A pneumatic slide that sweeps cartons off a table is carried by this part, which bridges two rails. Datum: the front rail's nuts, y 0 rearward, z 0 on the nuts' heads.

- M8 nuts at x ±50, y 0 and 525; the welded rails can be 3 out either way. The slide must be set parallel to the table's rollers.
- Two end plates, 160 wide, at y 20 and 658, each with M6 threads in both edges at z 15.5 and 35.5. Their undersides lie at z 2, and their lower corners are chamfered 3.
- The moving slider passes at z 5.5.
- Hose elbows point down at y 37 and 639, x 0.
- Right flank: M12 sensors at y 64 and 514, z 29.5; a box on M4 screws at y 236 and 384, z 28.
- Space: x ±85, y -20 to 688.
- 400 N of push, 241 up.
- 200 a year.

The end plates are screwed through their edges, so the natural shape is a channel that holds them between its flanks. I bend it from 2 mm 304: 160 inside, 52 high and 679 long. The 2 mm floor leaves 3.5 under the slider.

The slots do two jobs. The front pair lie across, to swing the slide parallel to the rollers. The rear pair lie along, and take up the rails' ±3.

400 N at 241 is 96 N m. Even if one section took all of it, the stress at a sensor hole would be about 35 MPa.

Holes of 26 in the floor let the hose elbows through, so the hoses run below, clear of the slider. The sensor holes are 12.4, and two holes take clinch nuts for the box. Everything is laser cut in the flat, then bent and brushed.

The model, in FreeCAD:

```python
"""Pusher tray. Its underside lies on z = 0, and y = 0 lies 225 behind the front rail's nuts."""

import FreeCAD as App
import Part
from FreeCAD import Vector

RIGHT = Vector(1, 0, 0)
UP = Vector(0, 0, 1)
BOTH = (-1, 1)
CLEAR = {3: 3.4, 4: 4.5, 5: 5.5, 6: 6.6, 8: 9, 16: 17}
RIVET_NUT = {5: (7, 10, 1, 5.6, 1.3, 5.5), 8: (11, 16, 1.5, 9, 1.9, 8)}  # hole, head, head height, neck's bore, collar, thread
CLINCH = {4: (5.4, 7.9), 5: (6.4, 8.7)}  # self-clinching nut: hole, body
SEAT_8 = RIVET_NUT[8][2]
SHEET_BREAK = 0.2  # brushed off the cut edges that a hand meets, on sheets too large for the tumbler
TUBE = 40
WELD_SCATTER = 3  # a welded stand holds its width and depth to this, either way; what is screwed across it has slots
TABLE_D = 565
TABLE_Y0 = -245
MID_RAIL_Z = 575
TABLE_Y1 = TABLE_Y0 + TABLE_D
TABLE_LEG_YS = (TABLE_Y0 + TUBE / 2, TABLE_Y1 - TUBE / 2)
MID_TOP = MID_RAIL_Z + TUBE / 2
STROKE, CYLINDER_STROKE = 450, 500  # the buffers stop the carriage before the piston meets a cap
CYLINDER_Y = -199
CYLINDER_Z = 632
END_CAP_L = 22
SLIDER_L = 80
CYLINDER_L = CYLINDER_STROKE + SLIDER_L + 2 * END_CAP_L
NOSE_FLOAT = 2  # the rods space the end plates; the cylinder is nutted to the front one, and its rear nose slides in the other
SLIDE_L = CYLINDER_L + NOSE_FLOAT
CARRIAGE_Y = CYLINDER_Y + (SLIDE_L + STROKE) / 2
END_PLATE_W = 160
END_PLATE_T = 12
END_PLATE_SCREW_ZS = (-20, 0)
TRAY_T, TRAY_H, TRAY_Y0, TRAY_Y1, TRAY_BOLT_X = 2, 52, -234, 445, 50
TRAY_Z = MID_TOP + SEAT_8
END_PLATE_YS = (CYLINDER_Y - END_PLATE_T / 2, CYLINDER_Y + SLIDE_L + END_PLATE_T / 2)
PORT_YS, PORT_HOLE = (CYLINDER_Y + END_CAP_L / 2, CYLINDER_Y + CYLINDER_L - END_CAP_L / 2), 26
TARGET_Y, TARGET_Z = -50, -6  # the steel bolt head on the carriage's flank that the sensors see
SENSOR_D = 12
SENSOR_YS, SENSOR_Z = (CARRIAGE_Y + TARGET_Y - STROKE, CARRIAGE_Y + TARGET_Y), CYLINDER_Z + TARGET_Z
BOX_AT = (85, 28)
BOX_SCREW_X = 74


def drill(way, points, d, depth):
    """Holes that go in against way from each point."""
    return [Part.makeCylinder(d / 2, depth, Vector(*p), way * -1) for p in points]


def slot(length, d, depth):
    """A slot along x, centred on the origin, with length between the centres of its ends."""
    a, r = length / 2, d / 2
    outline = Part.Wire([
        Part.LineSegment(Vector(-a, -r, 0), Vector(a, -r, 0)).toShape(),
        Part.Arc(Vector(a, -r, 0), Vector(a + r, 0, 0), Vector(a, r, 0)).toShape(),
        Part.LineSegment(Vector(a, r, 0), Vector(-a, r, 0)).toShape(),
        Part.Arc(Vector(-a, r, 0), Vector(-a - r, 0, 0), Vector(-a, -r, 0)).toShape(),
    ])
    return Part.Face(outline).extrude(Vector(0, 0, depth))


def trough(inset, r):
    """A block as long as the tray, inset at its sides and underside, with its long lower edges rounded."""
    block = Part.makeBox(2 * (half - inset), TRAY_Y1 - TRAY_Y0, TRAY_H - inset, Vector(inset - half, TRAY_Y0, inset))
    bends = [e for e in block.Edges if e.Length > 2 * half and abs(e.CenterOfMass.z - inset) < 1e-3]
    return block.makeFillet(r, bends)


def break_outline(sheet, t, edge):
    """Breaks the tray's outline on both skins; an edge of 0 leaves it as cut. Holes stay square, as clinch nuts need them."""
    if not edge:
        return sheet
    outline = []
    for side in sheet.Edges:
        c = side.CenterOfMass
        at_rim = min(abs(c.y - TRAY_Y0), abs(c.y - TRAY_Y1), abs(c.z - TRAY_H)) < 1e-3
        if at_rim and side.Length > 1.2 * t:
            outline.append(side)
    return sheet.makeChamfer(edge, outline)


edge = SHEET_BREAK

half = END_PLATE_W / 2 + TRAY_T
tray = trough(0, 2 * TRAY_T).cut(trough(TRAY_T, TRAY_T))

holes = []
# the front slots lie across, to set the slide parallel to the rollers; the rear ones lie along, and take up the stand's depth
for y, turn in zip(TABLE_LEG_YS, (0, 90)):
    for s in BOTH:
        bolt_slot = slot(2 * WELD_SCATTER, CLEAR[8], TRAY_T)
        holes.append(bolt_slot.rotated(Vector(0, 0, 0), UP, turn).translated(Vector(s * TRAY_BOLT_X, y, 0)))
holes += drill(RIGHT, [(half, y, CYLINDER_Z + z - TRAY_Z) for y in END_PLATE_YS for z in END_PLATE_SCREW_ZS], CLEAR[6], 2 * half)
holes += drill(RIGHT, [(half, y, SENSOR_Z - TRAY_Z) for y in SENSOR_YS], SENSOR_D + 0.4, TRAY_T)
holes += drill(UP, [(0, y, TRAY_T) for y in PORT_YS], PORT_HOLE, TRAY_T)  # the hoses run below, clear of the carriage
holes += drill(RIGHT, [(half, BOX_AT[0] + s * BOX_SCREW_X, BOX_AT[1]) for s in BOTH], CLINCH[4][0], TRAY_T)  # sensor box
tray = tray.cut(holes)
tray = break_outline(tray, TRAY_T, edge)

result = tray
Part.show(result)
```
